Please design the pivot on the driven side of a tilting welding table. Distances run outward along the tilt axis from the inner face of the cradle's end plate.

- 0 to 20: the end plate, bored 55 mm.
- 20 to 35: a welded ring, also bored 55.
- 40 to 70: a gear sector, half a disc, with a half-round notch of 56 mm diameter for the pivot. It goes on from the side and must not touch the pivot.
- 92.8 to 142: the inner ring of a pillow block bearing, 40 mm bore, held by set screws. The bearing's middle, where its balls run, is at 123.
- 147: the inside of the bearing's closed cap.

The bearing carries 13 kN with a full load and 24 kN if the drive is forced against its stop. The pivot turns only 90°, a few times a day. Nothing may stand proud of the end plate's inner face. 100 a year.

The sector's 56 mm notch limits the diameter, so the pivot stays at 54.95 mm from the end plate to the bearing. The greatest bending is where it leaves the welded ring, 88 mm from the bearing's middle: 24 kN × 88 mm / (π × 55³ / 32) = 129 MPa, and 70 in normal use.

At 92.8 mm it steps down to a 39.98 mm journal, 49 long. The shoulder sets the bearing's place along the axis, and the journal ends 5 mm short of the cap. At the step the forced load gives 24 kN × 30 mm / (π × 40³ / 32) = 115 MPa. S355 leaves room for the sharp corner there, since the load changes so seldom.

The inner end has a 4 mm bevel. The weld fills it and stays flush with the plate. Journal and shoulder have 1 mm lead-ins.

All of it is round, so it is turned from bar.

The part in FreeCAD (millimetres):

```python
"""Right trunnion."""

import FreeCAD as App
import Part
from FreeCAD import Vector

LEAD_IN = 1
PILLOW_X = 475
INSERT_BORE = 40
INSERT_IN = 30.2
TABLE_X = -23
CRADLE_HALF = 395
CHEEK_T = {-1: 12, 1: 20}  # left, and right with the sector's threads
TRUNNION_D = 55
TRUNNION_FIT, JOURNAL_D, JOURNAL_LEN = TRUNNION_D - 0.05, INSERT_BORE - 0.02, 49
TRUNNION_LEN = {s: PILLOW_X - INSERT_IN - s * TABLE_X - CRADLE_HALF + CHEEK_T[s] for s in (-1, 1)}


def half_section(points):
    """A section (r, z) to revolve about Z."""
    corners = [Vector(r, 0, z) for r, z in points]
    return Part.Face(Part.makePolygon(corners + corners[:1]))


def trunnion_profile(side):
    r, j, end = TRUNNION_FIT / 2, JOURNAL_D / 2, TRUNNION_LEN[side]
    return [(r - 4, 0), (r, 4), (r, end - LEAD_IN), (r - LEAD_IN, end), (j, end), (j, end + JOURNAL_LEN - LEAD_IN), (j - LEAD_IN, end + JOURNAL_LEN)]


side = 1

profile = trunnion_profile(side)
pin = half_section([(0, 0), *profile, (0, profile[-1][1])]).revolve(Vector(0, 0, 0), Vector(0, 0, 1), 360)

result = pin
Part.show(result)
```
